A tilting fan turns on two stub shafts, each held in an upright column that splits through the bearing. This is the shorter half of the column.

- Datum: the fan's centre. X points outward along the column's side, Z is up.
- The shaft's axis passes through the datum and rises 6° outward. It is 12.6 mm across from 79 to at least 90 mm out, with a 45° shoulder toward the fan.
- The other half ends in a level face at Z = 8.7 mm. It has two locating cones, 7 mm across at the foot, 5.2 mm at the tip and 1.5 mm high, at X = 81, Y = ±13 mm, with pilot holes for 3 mm screws down their middles.
- A ring lies on top at Z = 45 mm, with 3.4 mm holes at X = 81, Y = -13, 0 and 13 mm. On the centreline it spans X = 73 to 91 mm.
- Loads: up to 120 N across the shaft, when the steering servo stalls, and 10 N along it. The fan swings ±20°, slowly.
- The shaft must lift out when the halves part.
- Eight a year.

At 120 N and slow swings a plain bearing is enough, so the ABS of the column is itself the seat. The pressure is 120 / (12.6 × 7.9) = 1.2 MPa.

The part is a block 13 x 36 mm in plan and 36.3 mm high, which fits within the ring's width. Half the sloping bore lies in its lower face. A conical seat toward the fan meets the shaft's shoulder and takes the end thrust.

Two conical recesses fit over the other half's cones. They are 2 mm deep, so the cones centre on their flanks and never bottom. The halves therefore come together the same way each time, and the seat can be reamed to 12.7 mm with both screwed up.

Two 3.4 mm holes run right through for the screws that close the column. The middle screw bites into a 16 mm deep pilot and holds the ring alone. The part is printed standing on its ring end, with the bearing open upward.

CAD program (FreeCAD, mm):

```python
"""Short trunnion."""

import FreeCAD as App
import Part
from FreeCAD import Vector

LEAD_IN = 0.5
CLEAR_D = 3.4
PILOT_D = 2.5
WALL_H = 90
LEAN = 6  # degrees by which the shaft's axis rises outward
TRUNNION_X, TRUNNION_W = (74, 87), 36
TRUNNION_R, TRUNNION_PITCH, TRUNNION_SPLIT = 81, 13, 8.7  # its two parts meet level with the middle of the bearing
SPIGOT_D, SPIGOT_H, SPIGOT_TAPER = 7, 1.5, 0.6  # two cones locate one part on the other
STUB_D = 12.7
STUB_ROOT = 79
THRUST_PLAY = 0.15
HORN_FACE = 107


def polygon(points):
    """A face bounded by straight lines through the points."""
    return Part.Face(Part.makePolygon(points + points[:1]))


def hole(d, at, depth):
    """A cylinder that goes down from a point."""
    return Part.makeCylinder(d / 2, depth, at, Vector(0, 0, -1))


def trunnion_screws(end):
    """The three screws of the column on the fan's +X (1) or -X (-1) side."""
    return [(end * TRUNNION_R, k * TRUNNION_PITCH) for k in (-1, 0, 1)]


def trunnion():
    """The upper part of a column between the rings, split through its sloping bearing, with a conical thrust seat
    toward the fan."""
    radius, seat = STUB_D / 2, STUB_ROOT + THRUST_PLAY
    column = Part.makeBox(TRUNNION_X[1] - TRUNNION_X[0], TRUNNION_W, WALL_H / 2 - TRUNNION_SPLIT,
                          Vector(TRUNNION_X[0], -TRUNNION_W / 2, TRUNNION_SPLIT))
    column = column.makeFillet(3, [e for e in column.Edges if e.BoundBox.ZLength > 1])

    bearing = polygon([Vector(seat - 10, 0, 0), Vector(TRUNNION_X[1] + 5, 0, 0),
                       Vector(TRUNNION_X[1] + 5, radius + 5, 0), Vector(TRUNNION_X[1], radius, 0),
                       Vector(seat, radius, 0), Vector(seat - 10, radius + 10, 0)])
    bearing = bearing.revolve(Vector(0, 0, 0), Vector(1, 0, 0), 360)
    bearing.rotate(Vector(0, 0, 0), Vector(0, 1, 0), -LEAN)
    column = column.cut(bearing)

    # lead-ins along the parting
    lead_in = polygon([Vector(0, radius + LEAD_IN, TRUNNION_SPLIT), Vector(0, 0, TRUNNION_SPLIT + radius - 2),
                       Vector(0, -radius - LEAD_IN, TRUNNION_SPLIT), Vector(0, 0, TRUNNION_SPLIT + 2 - radius)])
    return column.cut(lead_in.extrude(Vector(HORN_FACE, 0, 0)))


def spigots(height):
    """A cone round each of the two screws that close a trunnion."""
    return [Part.makeCone(SPIGOT_D / 2, SPIGOT_D / 2 - SPIGOT_TAPER * height, height, Vector(x, y, TRUNNION_SPLIT))
            for x, y in trunnion_screws(1) if y]


part = trunnion()
for spigot in spigots(SPIGOT_H + LEAD_IN):
    part = part.cut(spigot)
for x, y in trunnion_screws(1):
    d, depth = (CLEAR_D, WALL_H) if y else (PILOT_D, 16)
    part = part.cut(hole(d, Vector(x, y, WALL_H / 2), depth))

result = part
Part.show(result)
```
